This is the right outer wall of a foamed undercounter refrigerator. Measure back from the front land, in from the outer face, and up from the ground.

- A magnetic gasket bears on the front land, 11.5 to 25.2 mm in. A plastic strip laps behind the land, its face 1.1 mm back.
- The top sheet's underside is at 863.2, with 3.3 mm holes 39 and 55 in, 36 back. Its front flange reaches down to 838.
- The back sheet's inner face is 533.2 back, with holes 11 in at heights 240, 540 and 840.
- Cabinet floor holes (back/height): 125/101, 305/101, 425/196.
- Base holes: 110, 275 and 435 back at 42.
- Leg bracket holes: 44, 60, 76 at 94; 474, 490, 506 at 189. A front leg pushes up with 800 N.
- Below 110 a grille occupies the first 29 mm. The base's underside is at 30.
- Splashes, outdoor air; 3,000 a year.

The gasket must grip the front land, so the sheet has to be magnetic and still stand splashes: ferritic stainless 430. I make it 0.8 mm thick. That resists dents and leaves 0.3 mm of play in front of the plastic strip.

One laser-cut blank, folded on the brake, gives the wall and three flanges. The front one is 26 mm wide, just past the gasket's inner edge, and stops at 837.8 to clear the top sheet's flange. The rear one is 20 mm and lies inside the back sheet. The top one is 64 mm, so that metal remains beyond the hole at 55. The corners stay open, so no fold traps another.

Below 110 the front edge steps back 29 mm behind the grille, and the wall runs down to 30 to cover the base's edge. All seventeen holes are 3.3 mm for 3.2 blind rivets. If the three at the front leg took the whole 800 N, they would bear on the sheet with 800 / (3 × 3.2 × 0.8) = 104 MPa.

CAD program (CadQuery, mm):

```python
"""Right side.

X runs from the middle of the cabinet, with the outer face at 303; Y runs back from the face of the drawer fronts, with the front land at 55; Z runs up from the ground.
"""

import cadquery as cq

WIDTH, DEPTH, HEIGHT = 606, 589, 864
HALF = WIDTH / 2
FRONT_H, FRONT_GAP = 374, 6
PANEL_D, DOOR_D, GASKET_D = 19, 28, 8
DOOR_Y = PANEL_D + DOOR_D
FACE_Y = DOOR_Y + GASKET_D
FLOOR_Z = HEIGHT - 2 * FRONT_H - FRONT_GAP
GRILLE_Y, GRILLE_T, BASE_Z = 83, 1, 30
SHELL_T = 0.8  # sides, top and floor
LAND = 26
LAP = 20
NICHE_Y, NICHE_Z = 415, 205
REAR_Y = DEPTH - SHELL_T
RIVET_HOLE = 3.3
LEG_YS = (115, 545)
LEG_TOPS = (FLOOR_Z, NICHE_Z)
BRACKET_PITCH = 16

TOP_RIVETS = [(x, 91) for x in (248, 264)]
FLOOR_RIVETS = [(180, FLOOR_Z - 9), (360, FLOOR_Z - 9), (480, NICHE_Z - 9)]
BRACKET_RIVETS = [(y + dy, z - 16) for y, z in zip(LEG_YS, LEG_TOPS) for dy in (-BRACKET_PITCH, 0, BRACKET_PITCH)]
BACK_RIVETS = [(HALF - 11, z) for z in (240, 540, 840)]
BASE_RIVETS = [(y, BASE_Z + 12) for y in (165, 330, 490)]


def fold(plane, edge, corner, flange, t, length):
    """Sheet t thick, up the side from edge to corner, then bent inwards to an inside radius t into a flange."""
    s = t if corner > edge else -t
    return (
        plane.moveTo(HALF, edge)
        .lineTo(HALF, corner - 2 * s)
        .tangentArcPoint((HALF - 2 * t, corner), relative=False)
        .lineTo(HALF - flange, corner)
        .lineTo(HALF - flange, corner - s)
        .lineTo(HALF - 2 * t, corner - s)
        .tangentArcPoint((HALF - t, corner - 2 * s), relative=False)
        .lineTo(HALF - t, edge)
        .close()
        .extrude(length)
    )


def holes(plane, points, d, depth):
    return plane.pushPoints(points).circle(d / 2).extrude(depth)


front = fold(cq.Workplane("XY", origin=(0, 0, FLOOR_Z)),
             NICHE_Y, FACE_Y, LAND, SHELL_T, HEIGHT - LAND - 0.2 - FLOOR_Z)
rear = fold(cq.Workplane("XY", origin=(0, 0, BASE_Z)),
            GRILLE_Y + GRILLE_T, REAR_Y, LAP, SHELL_T, HEIGHT - 3 * SHELL_T - BASE_Z)
top = fold(cq.Workplane("XZ", origin=(0, REAR_Y - 2 * SHELL_T, 0)),
           FLOOR_Z, HEIGHT - SHELL_T, 64, SHELL_T, REAR_Y - FACE_Y - 4 * SHELL_T)

side = (
    front.union(rear)
    .union(top)
    .cut(holes(cq.Workplane("XY", origin=(0, 0, HEIGHT)), TOP_RIVETS, RIVET_HOLE, -4))
    .cut(holes(cq.Workplane("YZ", origin=(HALF, 0, 0)), FLOOR_RIVETS + BASE_RIVETS + BRACKET_RIVETS, RIVET_HOLE, -4))
    .cut(holes(cq.Workplane("XZ", origin=(0, DEPTH, 0)), BACK_RIVETS, RIVET_HOLE, 4))
)

result = side
```
